This beam hangs a picking arm's carriage on two toothed belts, which raise and lower it outdoors. Measured from the beam's middle, the belts run behind it at 740 mm to each side. Each is held by a clamp plate 70 wide and 120 high with four M6 threads, 48 apart across and 90 apart in height. Two 60 mm square arms join the rear face at 617 to each side, and 12 mm cheeks at 653; a 30 mm square cable bracket joins it 472 to the left. A camera hangs underneath on two M5 screws, 135 either side of a point 480 to the left. Two hose clips with M8 studs stand on top, 110 and 310 to the right and 10 in front of the beam's centre line. The belts pull with 8 kN together at most. The beam's weight is lifted with the arm. Five are needed a year.

The beam travels with the arm, so I take an aluminium section, 80 x 140 x 5 mm, sawn to 1560 mm. The 140 mm face gives the 120 mm clamp plate a full seat.

Strength doesn't decide the size. With 4 kN at each belt and 123 mm to the arm, the moment is 0.49 kN m on a section of 78,000 mm³, or about 6 MPa. That is low even beside a weld.

The clamp screws go in from the front. Eight 12 mm holes in the front wall pass an M6 head and its driver, and 6.6 mm holes in the rear wall take the shanks. The screws then squeeze only the rear wall, not the whole tube. Camera and clips screw into threads in the 5 mm walls. The ends stay open, so welding needs no vent.

CAD program (CadQuery, mm):

```python
"""Cross beam. It is built along z from its left end, as seen from the front, so its middle is at z = 780; x points to the rear and y up.
The places of clamps, camera and clips are given in the machine's axes, x to the right, y to the rear and z up, and CROSS_BEAM_AT sets the beam among them."""

import cadquery as cq


def both(size):
    return (-size, size)


CLEAR = {3: 3.4, 4: 4.5, 5: 5.5, 6: 6.6, 8: 9, 10: 11, 12: 13.5, 16: 17.5, 20: 22}
POST_X = 740
SHAFT_Y = -640
BELT_T = 3.5
PULLEY_D = 70
CROSS_BEAM = (80, 140, 5, 3)
CARRIAGE_Z = 1900
CARRIAGE_X = 780
CARRIAGE_Y = SHAFT_Y - PULLEY_D / 2 - BELT_T
CROSS_BEAM_AT = cq.Location(
    cq.Plane(
        origin=(-CARRIAGE_X, CARRIAGE_Y - CROSS_BEAM[0] / 2, CARRIAGE_Z),
        xDir=(0, 1, 0),
        normal=(1, 0, 0),
    )
)
CLAMP_SCREWS = [(x + dx, dz) for x in both(POST_X) for dx in both(24) for dz in both(45)]
CAMERA, CAMERA_SCREWS = (-480, CARRIAGE_Y - CROSS_BEAM[0] / 2, CARRIAGE_Z - CROSS_BEAM[1] / 2), [(x, 0) for x in both(135)]
PIPE_XS = (40, 380)
PIPE_CLIPS = [(x, CARRIAGE_Y - CROSS_BEAM[0] / 2 - 10) for x in (PIPE_XS[0] + 70, PIPE_XS[1] - 70)]


def box_section(w, h, wall, r, length):
    """A hollow section with outer corner radius r."""
    inner = cq.Workplane("XY").rect(w - 2 * wall, h - 2 * wall).extrude(length)
    return cq.Workplane("XY").rect(w, h).extrude(length).edges("|Z").fillet(r).cut(inner)


def make_cross_beam():
    w, h, wall, r = CROSS_BEAM
    clamp_holes = (
        cq.Workplane("XZ", origin=(0, CARRIAGE_Y, CARRIAGE_Z))
        .pushPoints(CLAMP_SCREWS)
        .circle(CLEAR[6] / 2)
        .extrude(wall)
    )
    # for the screws and their driver
    driver_holes = (
        cq.Workplane("XZ", origin=(0, CARRIAGE_Y - wall, CARRIAGE_Z))
        .pushPoints(CLAMP_SCREWS)
        .circle(12 / 2)
        .extrude(w)
    )
    camera_holes = (
        cq.Workplane("XY", origin=CAMERA)
        .workplane(offset=-5)
        .pushPoints(CAMERA_SCREWS)
        .circle(5 / 2)
        .extrude(11)
    )
    clip_holes = (
        cq.Workplane("XY", origin=(0, 0, CARRIAGE_Z + h / 2))
        .pushPoints(PIPE_CLIPS)
        .circle(8 / 2)
        .extrude(-(wall + 1))
    )
    holes = clamp_holes.union(driver_holes).union(camera_holes).union(clip_holes)
    return box_section(w, h, wall, r, 2 * CARRIAGE_X).cut(
        cq.Workplane(obj=holes.val().moved(CROSS_BEAM_AT.inverse))
    )


result = make_cross_beam()
```
